- Job: holds the membrane through which a sea buoy's barometers feel the weather, and passes that pressure to a hose inside the hull.
- Datum: middle of a round seat in the hull; z points into the dry hull, y across.
- Seat: 19 mm across, 4 mm deep.
- Beyond the seat, a slot 13 mm wide runs from y −0.8 to y 4.5. It ends in a half circle centred at z −8.
- Membrane: self-adhesive, 10.2 mm across, 0.3 mm thick, open over 5.5 mm. It sits at z −8 and faces −y, down a wet riser.
- Hose: silicone, 2 mm bore, 4 mm outside, on the dry side.
- Load: 0.5 bar of water pushes the piece into the hull.
- It must not fit the wrong way round, and should hold little air.
- Salt spray, −20 to 45 °C; two a year.

The membrane must face sideways while the hose leaves along the seat's axis, so the piece is a plug with a blade.

- **Plug:** 18 mm across and 5 mm thick, which leaves a 0.5 mm ring for sealant. The water's push is 0.05 × π × 19² / 4 = 14 N, small for that bond.
- **Blade:** 12 mm wide and 4 mm thick, with 0.5 mm of play in the slot. It lies to one side of the plug's middle, so it enters one way only.
- **Membrane face:** a recess 5.5 mm across and 0.5 mm deep frees the open area. The 2.35 mm ring round it takes the adhesive.
- **Duct:** 1.2 mm bores meet at a right angle and hold little air.
- **Barb:** 7 mm long, with a 2.8 mm shank and a 3.2 mm ridge to grip the 2 mm hose.

Sintered PA12 makes the crossing bores in one piece. An epoxy dip closes its pores and gives the membrane a smooth face; a wire clears the ducts before and after.

The part in build123d (millimetres):

```python
"""Vent retainer. A plug whose blade carries the membrane at the riser's end. A shallow plenum backs the membrane, and a duct leads from it to the barb."""

from build123d import *

LEAD_IN = 0.5
RISER_W = 13
RISER_DEPTHS = (2.5, 15.5)
VENT_SEAT_D = 19
VENT_SEAT_DEPTH = 17
MEMBRANE_OPEN_D = 5.5
MEMBRANE_DEPTH = sum(RISER_DEPTHS) / 2
RETAINER_PLAY = 0.5
RETAINER_D = VENT_SEAT_D - 2 * RETAINER_PLAY
RETAINER_T = 5
BLADE_W = RISER_W - 2 * RETAINER_PLAY
BLADE_T = 4
PLENUM_DEPTH = 0.5
DUCT_D = 1.2
BARB_D = (2.8, 3.2, 2.4)  # shank, ridge, tip
BARB_L = 7
BARB_CONE_L = 3
ON_BASE = (Align.CENTER, Align.CENTER, Align.MIN)


def blade_outline(width):
    """The blade's outline, seen up the riser; the seat lies at the sketch's y = 0, and the round end below it."""
    with BuildSketch() as outline:
        Rectangle(width, VENT_SEAT_DEPTH - MEMBRANE_DEPTH, align=(Align.CENTER, Align.MAX))
        with Locations((0, MEMBRANE_DEPTH - VENT_SEAT_DEPTH)):
            Circle(width / 2)
    return outline.sketch


def barb():
    """A hose barb along z, without its bore."""
    shank, ridge, tip = (d / 2 for d in BARB_D)
    with BuildPart() as spigot:
        with BuildSketch(Plane.XZ):
            Polygon((0, 0), (shank, 0), (shank, BARB_L - BARB_CONE_L), (ridge, BARB_L - BARB_CONE_L), (tip, BARB_L), (0, BARB_L), align=None)
        revolve(axis=Axis.Z)
    return spigot.part


outline, spigot, middle = blade_outline(BLADE_W), barb(), MEMBRANE_DEPTH - VENT_SEAT_DEPTH
with BuildPart() as retainer:
    Cylinder(RETAINER_D / 2, RETAINER_T, align=ON_BASE)
    chamfer(retainer.edges().filter_by(GeomType.CIRCLE), LEAD_IN)
    with BuildSketch(Plane.XZ):
        add(outline)
    extrude(amount=-BLADE_T)
    with Locations((0, BLADE_T / 2, RETAINER_T)):
        add(spigot)
    with Locations(Plane.XZ * Pos(0, middle)):
        CounterBoreHole(DUCT_D / 2, MEMBRANE_OPEN_D / 2, PLENUM_DEPTH, BLADE_T - DUCT_D)
    with Locations((0, BLADE_T / 2, RETAINER_T + BARB_L)):
        Hole(DUCT_D / 2, RETAINER_T + BARB_L - middle + DUCT_D)

result = retainer.part
```
